In a drop-test barrel of 1.5 mm welded steel, each removable impact floor needs an anchor along one edge, on the inner side of the floor and against the chamber's end wall. The chamber is 334 mm wide inside; four M6 screws come through the floor from outside, 12.25 mm from that wall and at 46 and 138 mm on both sides of the middle, and a rubber wedge with a recess 26 mm wide and 9 mm deep covers the anchor and whatever stands on it. A 1 kg sample landing from 1 m, taken as stopped within 2 mm, pulls on this edge with about 2.5 kN, over and over; 120 anchors are needed a year.

The blow drives the floor outward, so its screws pull this strip away from the wall's corner. The moment at the weld is 2,450 N × 12.25 mm = 30 N m. If the strip were welded to the end wall alone, that wall would have to carry all of it just inside the weld. At 1.5 mm its section is 333 × 1.5²/6 = 125 mm³, which gives 240 MPa, about the yield point of mild steel, and repeated landings would crack it there. Ribs on its outside would only move the crack to where they end.

So the strip is welded to both side walls as well, and takes the moment to them by twisting, 15 N m to each end. In 6 mm steel the shear stress is 15,000/(0.28 × 24.5 × 6²) = 61 MPa. The strip's middle turns by 0.0095 rad, and the end wall, held at its fold 70 mm further in, bends with it: 2 × 205,000 × 1.5 × 0.0095/70 = 83 MPa at most. A 3 mm strip would twist seven times as easily and leave most of the load to the wall.

Each end has a 2 mm fillet weld along the wedge's side and down the free edge; the floor's side stays bare. The strip turns about its weld on the end wall, so an end weld sees 15,000/(1.4 × (24.5²/3 + 6 × 24.5)) = 31 MPa. The wedge ends 2 mm short of the side walls, which leaves room for these welds.

The strip is laser-cut from S235, which welds well to the barrel, and measures 333 by 24.5 mm. That leaves 0.5 mm at each end for fitting, and 1.5 mm under the wedge's 26 mm recess.

At 6 mm the strip is thicker than an M6 nut, so its four holes are tapped M6 and need no nuts. The 9 mm recess leaves 3 mm above the strip for the weld along the end wall and for the screws' tips.

CAD program (CadQuery, mm):

```python
"""Pocket ledge. Fillet-welded to the chamber's end wall and to both side walls, on the side that faces the wedge.
The origin is the middle of the face toward the wedge; the wall lies at y = -12.25 and the floor at z = 6."""

import cadquery as cq

CHUTE = 275
POCKET = 100
CHAMBER_W = 337
WALL_T = 1.5
LINER_T = 1.5
END_BAR = 20
CHUTE_Y, POCKET_Y = CHUTE / 2 + LINER_T, CHUTE / 2 + POCKET  # inner faces of the steel
LEDGE, LEDGE_T = END_BAR + 3 * WALL_T, 6  # a floor is clamped on two ledges, one under the wedge and one turned outward, so its face is bare
END_SCREW_PITCH = 92
END_SCREW_X = [(k - 1.5) * END_SCREW_PITCH for k in range(4)]  # from a chamber's middle
FLOOR_ENDS = (1 - POCKET_Y, CHUTE_Y + LEDGE - 2)
FLOOR_SIZE = (CHAMBER_W - 2 * WALL_T - 1, FLOOR_ENDS[1] - FLOOR_ENDS[0])

ledge = (
    cq.Workplane("XY")
    .rect(FLOOR_SIZE[0], LEDGE)
    .extrude(LEDGE_T)
    .faces(">Z")
    .workplane()
    .pushPoints([(x, 0) for x in END_SCREW_X])
    .hole(6)  # M6
)

result = ledge
```
